A small servo motor turns a robot's forearm through one pair of spur gears in grease and a reducer, with 1.4 N m at peak and up to 4,200 rpm, and this is the gear on the motor. The motor's shaft is 14 mm thick with a 5 mm key; from the motor's face it has a shoulder at 4 mm and ends at 30 with an M5 thread, and the mating wheel, 75 teeth of module 1.25 and 20°, thinned by 0.06 mm, lies from 20 to 32. The axes are 70 mm apart with no adjustment, and tolerances can close them by 0.12; motor and gear go in together through a 50 mm bore. Yearly need: 100.

With fixed centres the count follows: 2 x 70 / 1.25 - 75 = 37 teeth. Over the tips that is 48.75 mm, so the gear passes the 50 mm bore with 0.6 mm all round; one tooth more would touch.

Nobody can set this mesh, so play has to be cut into the teeth. I thin them by 0.06 mm like the wheel's, 0.125 together. If the centres close by 0.12, that costs 2 x 0.12 x tan 20° = 0.09, and 0.04 is left, so the gears never bind.

The gear runs from 4 to 33 mm, 3 mm past the shaft's end, so a washer under the M5 screw clamps it to the shoulder. The teeth take the last 14 mm, 1 mm past the wheel at each side, and a 26 mm hub the rest. The tooth force is only 60 N. Quenched and tempered 42CrMo4 carries it without hardening: turned, broached, bore ground, teeth hobbed last.

CAD program (CadQuery, mm):

```python
"""J4 pinion."""

import math
import cadquery as cq

MOTOR_60_SPIGOT_H, MOTOR_60_SHAFT, MOTOR_60_KEY = 3, 14, 5
WAVE4_HUB_H = 68
ELBOW_FRONT = 185
GEARS4_MODULE, GEARS4_PINION, GEARS4_WIDTH, GEARS4_BACKLASH = 1.25, 37, 12, 0.05
GEARS4_X = ELBOW_FRONT - WAVE4_HUB_H
J4_MOTOR = 85

PINION4_START = MOTOR_60_SPIGOT_H + 1
PINION4_END = GEARS4_X - J4_MOTOR + 1
PINION4_WIDTH = GEARS4_WIDTH + 2
PINION4_HUB = 26


def teeth(plane, module, count, backlash):
    """An involute gear of 20 degrees, with a tooth on x."""
    pitch, pressure = module * count / 2, math.radians(20)
    base, root, tip = pitch * math.cos(pressure), pitch - 1.25 * module, pitch + module
    radii, step = [root + (tip - root) * k / 4 for k in range(5)], 2 * math.pi / count

    def involute(a):
        return math.tan(a) - a

    def half(r):
        return (math.pi / 2 - backlash) / count + involute(pressure) - involute(math.acos(min(base / r, 1)))

    def spot(r, a):
        return (r * math.cos(a), r * math.sin(a))

    gear = plane.moveTo(*spot(root, -half(root)))
    for k in range(count):
        up = [spot(r, k * step - half(r)) for r in radii]
        down = [spot(r, k * step + half(r)) for r in radii[::-1]]
        gear = (
            gear.spline(up[1:], includeCurrent=True)
            .threePointArc(spot(tip, k * step), down[0])
            .spline(down[1:], includeCurrent=True)
            .threePointArc(spot(root, (k + 0.5) * step), spot(root, (k + 1) * step - half(root)))
        )
    return gear.close()


def keyway_reach(shaft, key):
    """How far a DIN 6885 keyway goes from the axis."""
    return shaft / 2 + 0.4 * key + 0.2


hub = (
    cq.Workplane("XY", origin=(0, 0, PINION4_START))
    .circle(PINION4_HUB / 2)
    .circle(MOTOR_60_SHAFT / 2)
    .extrude(PINION4_END - PINION4_WIDTH - PINION4_START)
    .faces("<Z")
    .edges()
    .chamfer(0.5)
)

gear = (
    teeth(
        cq.Workplane("XY", origin=(0, 0, PINION4_END - PINION4_WIDTH)),
        GEARS4_MODULE,
        GEARS4_PINION,
        GEARS4_BACKLASH,
    )
    .moveTo(0, 0)
    .circle(MOTOR_60_SHAFT / 2)
    .extrude(PINION4_WIDTH)
)

keyway = cq.Workplane("XY", origin=(0, 0, PINION4_START)).box(
    keyway_reach(MOTOR_60_SHAFT, MOTOR_60_KEY),
    MOTOR_60_KEY,
    PINION4_END - PINION4_START,
    centered=(False, True, False),
)

result = hub.union(gear).cut(keyway)
```
